- One of two upright sides of a removable cage over a quadcopter's camera and battery. Datum: body centre on the ground, x to the tail, z up, mm.
- Slides on from the front: upper deck z 29 to 30.5, nose at x −95, bevelled 0.5; lower deck z 14.5 to 16, notched to x −90.8.
- 1.5 cross plates, by centre, slope and tabs: camera (−109, 33.7), upright, 7 long at ±8.5; roof (−20, 75.4), rising 16° rearward, 4 long at 0 and ±31.25; rear (58.3, 59.2), falling 49°, 4 long at ±17.5.
- Foot plate on the upper deck, 1.5 thick: edge notch 5.8 long at x 87.5.
- Battery, 75 long and 25 high, enters sideways at x 0.
- Camera reaches 30 ahead of its plate.
- Height limit 110.
- 50 N on the nose from ahead, side or below; 20 N lift.
- 2,000 a year.

One arch from nose to tail guards the camera, bridges the battery and carries every cross plate. It is routed from 1.5 mm FR4.

The rounded nose reaches x −140.5, just ahead of the camera. The arch peaks at about 93 mm and leaves over 30 mm above the deck for the battery.

A fork grips the deck noses. The upper slot is 1.7 mm high, guides the height, and its end is the stop. The jaw stays 0.4 mm under the lower deck, so the spacing of the decks cannot jam it, and its tip falls away as a lead-in. At the rear a 5.5 mm tab drops into the foot plate.

Windows save mass. In the nose they leave a rim and a 6 mm bar. A 50 N knock from the side bends the section at their rear end with about 50 × 22 / 7.1 = 155 MPa, before local peaks. This is the side's weak direction.

The part in FreeCAD (millimetres):

```python
"""Left cage side, drawn flat on z = 0: x is the brief's x, and y is the height above the ground, the brief's z."""

import math
import FreeCAD as App
import Part
from FreeCAD import Vector

T = 1.5  # stock laminate, the core of a 1.6 board; each batch is measured and entered here, and all slots follow
PLAY = 0.15  # slot over sheet: the bond line
RELIEF_R = 0.6  # beside each tab, so that its shoulder seats
LEAD_IN = 0.4  # all round each tab's tip
SLOT_ENDS = 1.3  # what the round ends add to a slot, over its tab's length
WINDOW_R = 1.2
M3_HOLE = 3.2
PAD_Z = 29  # top of the motor pads, underside of the upper deck
DECK_GAP = 13
BELLY_Z = PAD_Z - DECK_GAP  # top of the lower deck
DECK_Z = PAD_Z + T  # top of the upper deck
DECK_END_X = 95
NOSE_BEVEL = 0.5  # on both faces: leads into the cage's slots, and clears their corners of this radius
CAGE_TAB = 4
NOSE_AT, NOSE_R = (-116, 34.5), 24.5
NOSE_WINDOW_R, NOSE_BAR, CAGE_WINDOW_R = 18, 6, 3
CHIN_Z, JAW_X, TONGUE_X = 11.5, -85.5, -92
FORK_PLAY = 0.2  # under the upper deck, which alone guides the cage in height and stops it
STACK_PLAY = 0.4  # under the lower deck: room for the bonded stack; the jaw bears only in a crash
JAW_LAND, JAW_RAMP = 3.5, 0.8  # the jaw bears just behind the deck's notch, and falls away from there as a lead-in
BROW_ANGLE = 116  # where the back leaves the nose
BACK, CROWN, BEND, RUMP = (-60, 78.3), (16, 93), (37, 88.1), (56.4, 73.5)
CROWN_R = 35
HEEL_X, TOE_X, TOE_H = 81.5, 94, 0.8
LEG_NOTCH = [(62.8, 48.5), (64.3, 51.5), (50.7, 66.7), (48, 65)]
LEG_NOTCH_R = 1.5
ARCH_BEND, ARCH_TOP, ARCH_FRONT, ARCH_HAUNCH, ARCH_FOOT_X = (33, 76), (15, 80.3), (-35, 66), (-52.5, 52.7), -58.3
ARCH_R = 22
BAY_WINDOW = [(-56.5, 56.7), (-69.3, 69.8), (-100, 60.3), (-100, 37), (-67.3, 37)]
BAY_WINDOW_BELLY = (-63, 47.3)
RAIL_HOLE_AT, RAIL_PITCH, RAIL_ANGLE = (-56.2, 73.1), 10.25, 12
RAIL_HOLES = (6.2, 5.8, 5.5, 5.1, 4.7, 4.2, 3.2)
CAGE_EYES = [(-104.3, 55.9), (-55.6, 65.4)]
LEG_SLOT, LEG_SLOT_W = [(48.6, 77.2), (64.7, 60.3), (80, 42.4)], 2.4
CAMERA_AT = (-109, 33.7, 90)
CAMERA_TAB = 7
CAMERA_TAB_XS = (-8.5, 8.5)
ROOF_AT, ROOF_L = (-20, 75.4, 16), 66.5
ROOF_TAB_XS = (-(ROOF_L - CAGE_TAB) / 2, 0, (ROOF_L - CAGE_TAB) / 2)
LADDER_AT = (58.3, 59.2, -49)
LADDER_L = 39
LADDER_TAB_XS = (-(LADDER_L - CAGE_TAB) / 2, (LADDER_L - CAGE_TAB) / 2)
FOOT_TAB = 5.5
LOCK_X = 87.5

UP = Vector(0, 0, 1)


def left_of(side, point):
    """How far a point lies to the left of a line or arc, and the direction in which that grows."""
    start, through, end = side
    if through is None:
        normal = UP.cross(end - start).normalize()
        return normal.dot(point - start), normal
    circle = Part.Circle(start, through, end)
    turn = 1 if (through - start).cross(end - through).z > 0 else -1
    inward = circle.Center - point
    distance = turn * (circle.Radius - inward.Length)
    return distance, inward.normalize() * turn


def fillet(before, after, radius):
    """Start, middle and end of the fillet between two sides that meet in a corner."""
    centre = after[0]
    n1, n2 = left_of(before, centre)[1], left_of(after, centre)[1]
    reach = math.copysign(radius, n1.cross(n2).z)
    # step to the point that is one radius away from both sides
    for _ in range(20):
        d1, n1 = left_of(before, centre)
        d2, n2 = left_of(after, centre)
        step = n2.cross(UP) * (reach - d1) + UP.cross(n1) * (reach - d2)
        centre = centre + step * (1 / n1.cross(n2).z)
    start, end = centre - n1 * reach, centre - n2 * reach
    middle = centre + ((start + end) * 0.5 - centre).normalize() * radius
    return start, middle, end


def rounded_face(corners):
    """A face from its corners: point, fillet radius, and a point on the arc to the next corner (None: a line)."""
    count = len(corners)
    points = [Vector(*point) for point, _, _ in corners]
    sides = []
    for i, (_, _, through) in enumerate(corners):
        sides.append((points[i], Vector(*through) if through else None, points[(i + 1) % count]))
    joints = []
    for i, (_, radius, _) in enumerate(corners):
        joints.append(fillet(sides[i - 1], sides[i], radius) if radius else (points[i], points[i], points[i]))
    edges = []
    for i, (_, radius, _) in enumerate(corners):
        if radius:
            edges.append(Part.Arc(*joints[i]).toShape())
        start, through, end = joints[i][2], sides[i][1], joints[(i + 1) % count][0]
        if through is None:
            edges.append(Part.LineSegment(start, end).toShape())
        else:
            edges.append(Part.Arc(start, through, end).toShape())
    return Part.Face(Part.Wire(edges))


def disc(x, y, radius):
    """A round hole's face."""
    return Part.Face(Part.Wire(Part.Circle(Vector(x, y, 0), UP, radius).toShape()))


def tab(length, height=T):
    """A tab on a shoulder along x, pointing to +y."""
    tongue = Part.makeBox(length, height, T, Vector(-length / 2, 0, 0))
    tip = [e for e in tongue.Edges if e.CenterOfMass.y > 0.9 * height]
    return tongue.makeChamfer(LEAD_IN, tip)


def slot(tab_length):
    """The round-ended slot for a tab."""
    r = (T + PLAY) / 2
    x = (tab_length + SLOT_ENDS) / 2 - r
    return Part.Face(Part.Wire([
        Part.LineSegment(Vector(-x, -r, 0), Vector(x, -r, 0)).toShape(),
        Part.Arc(Vector(x, -r, 0), Vector(x + r, 0, 0), Vector(x, r, 0)).toShape(),
        Part.LineSegment(Vector(x, r, 0), Vector(-x, r, 0)).toShape(),
        Part.Arc(Vector(-x, r, 0), Vector(-x - r, 0, 0), Vector(-x, -r, 0)).toShape(),
    ]))


def arc_slot(points, width):
    """A round-ended slot along the arc through three points."""
    start, middle, end = [Vector(*p) for p in points]
    path = Part.Arc(start, middle, end).toShape()
    centre, r = path.Curve.Center, width / 2
    outer = [p + (p - centre).normalize() * r for p in (start, middle, end)]
    inner = [p - (p - centre).normalize() * r for p in (start, middle, end)]
    start_cap = start - path.tangentAt(path.FirstParameter) * r
    end_cap = end + path.tangentAt(path.LastParameter) * r
    return Part.Face(Part.Wire([
        Part.Arc(*outer).toShape(),
        Part.Arc(outer[2], end_cap, inner[2]).toShape(),
        Part.Arc(inner[2], inner[1], inner[0]).toShape(),
        Part.Arc(inner[0], start_cap, outer[0]).toShape(),
    ]))


def cage_body():
    """A cage side's arch, with the fork that slides over the deck noses and the tab of its rear foot."""
    nose_x, nose_z = NOSE_AT
    chin = (nose_x - math.sqrt(NOSE_R**2 - (nose_z - CHIN_Z) ** 2), CHIN_Z)
    brow = (nose_x + NOSE_R * math.cos(math.radians(BROW_ANGLE)), nose_z + NOSE_R * math.sin(math.radians(BROW_ANGLE)))
    sole, jaw_top, tongue_top = DECK_Z + T, BELLY_Z - T - STACK_PLAY, PAD_Z - FORK_PLAY
    haunch = Part.Arc(Vector(*ARCH_FRONT), Vector(*ARCH_HAUNCH), Vector(ARCH_FOOT_X, DECK_Z, 0)).toShape()
    haunch_end = haunch.valueAt(haunch.LastParameter - LEAD_IN / haunch.Curve.Radius)
    outline = rounded_face([
        (chin, 0, (nose_x - NOSE_R, nose_z)),
        (brow, 0, BACK),
        (CROWN, CROWN_R, BEND),
        (RUMP, 0, None),
        ((TOE_X, sole + TOE_H), 0, None),
        ((TOE_X, sole), 0, None),
        ((HEEL_X, sole), 0, None),
        *[(p, LEG_NOTCH_R, None) for p in LEG_NOTCH[:-1]],
        (LEG_NOTCH[-1], LEG_NOTCH_R, ARCH_BEND),
        (ARCH_TOP, ARCH_R, None),
        (ARCH_FRONT, 0, ARCH_HAUNCH),
        ((haunch_end.x, haunch_end.y), 0, None),
        ((ARCH_FOOT_X - LEAD_IN, DECK_Z), 0, None),
        ((-DECK_END_X, DECK_Z), NOSE_BEVEL, None),
        ((-DECK_END_X, tongue_top), NOSE_BEVEL, None),
        ((TONGUE_X - LEAD_IN, tongue_top), 0, None),
        ((TONGUE_X, tongue_top - LEAD_IN), 0, None),
        ((TONGUE_X, jaw_top), WINDOW_R, None),
        ((TONGUE_X + JAW_LAND, jaw_top), 0, None),
        ((JAW_X, jaw_top - JAW_RAMP), 0, None),
        ((JAW_X, CHIN_Z), 0, None),
    ])
    body = outline.extrude(Vector(0, 0, T))
    # the cutter's two dips into the shoulder, through the corners of the tab
    for x in (LOCK_X - FOOT_TAB / 2 - RELIEF_R, LOCK_X + FOOT_TAB / 2 + RELIEF_R):
        body = body.cut(Part.makeCylinder(RELIEF_R, T + 2, Vector(x, sole, -1)))
    foot = tab(FOOT_TAB)
    foot.Placement = App.Placement(Vector(LOCK_X, sole, 0), App.Rotation(UP, 180))
    return body.fuse(foot).removeSplitter()


def cage_openings():
    """The windows, holes and tab slots that both cage sides have."""
    openings = []
    nose_x, nose_z = NOSE_AT
    diagonal = NOSE_WINDOW_R * math.sqrt(0.5)
    bar_end_x = nose_x - math.sqrt(NOSE_WINDOW_R**2 - (NOSE_BAR / 2) ** 2)
    for way in (1, -1):
        openings.append(rounded_face([
            ((nose_x, nose_z + way * NOSE_BAR / 2), CAGE_WINDOW_R, None),
            ((nose_x, nose_z + way * NOSE_WINDOW_R), CAGE_WINDOW_R, (nose_x - diagonal, nose_z + way * diagonal)),
            ((bar_end_x, nose_z + way * NOSE_BAR / 2), CAGE_WINDOW_R, None),
        ]))
    openings.append(rounded_face([
        *[(p, CAGE_WINDOW_R, None) for p in BAY_WINDOW[:-1]],
        (BAY_WINDOW[-1], CAGE_WINDOW_R, BAY_WINDOW_BELLY),
    ]))
    rail_x, rail_z = RAIL_HOLE_AT
    angle = math.radians(RAIL_ANGLE)
    for i, diameter in enumerate(RAIL_HOLES):
        along = i * RAIL_PITCH
        openings.append(disc(rail_x + along * math.cos(angle), rail_z + along * math.sin(angle), diameter / 2))
    for x, z in CAGE_EYES:
        openings.append(disc(x, z, M3_HOLE / 2))
    openings.append(arc_slot(LEG_SLOT, LEG_SLOT_W))
    for (x, z, slope), places, length in [(CAMERA_AT, CAMERA_TAB_XS, CAMERA_TAB), (ROOF_AT, ROOF_TAB_XS, CAGE_TAB), (LADDER_AT, LADDER_TAB_XS, CAGE_TAB)]:
        for along in places:
            opening = slot(length)
            opening.Placement = App.Placement(Vector(x, z, 0), App.Rotation(UP, slope)) * App.Placement(Vector(along, 0, 0), App.Rotation())
            openings.append(opening)
    return openings


side = cage_body()
side = side.cut([opening.extrude(Vector(0, 0, T)) for opening in cage_openings()])

result = side
Part.show(result)
```
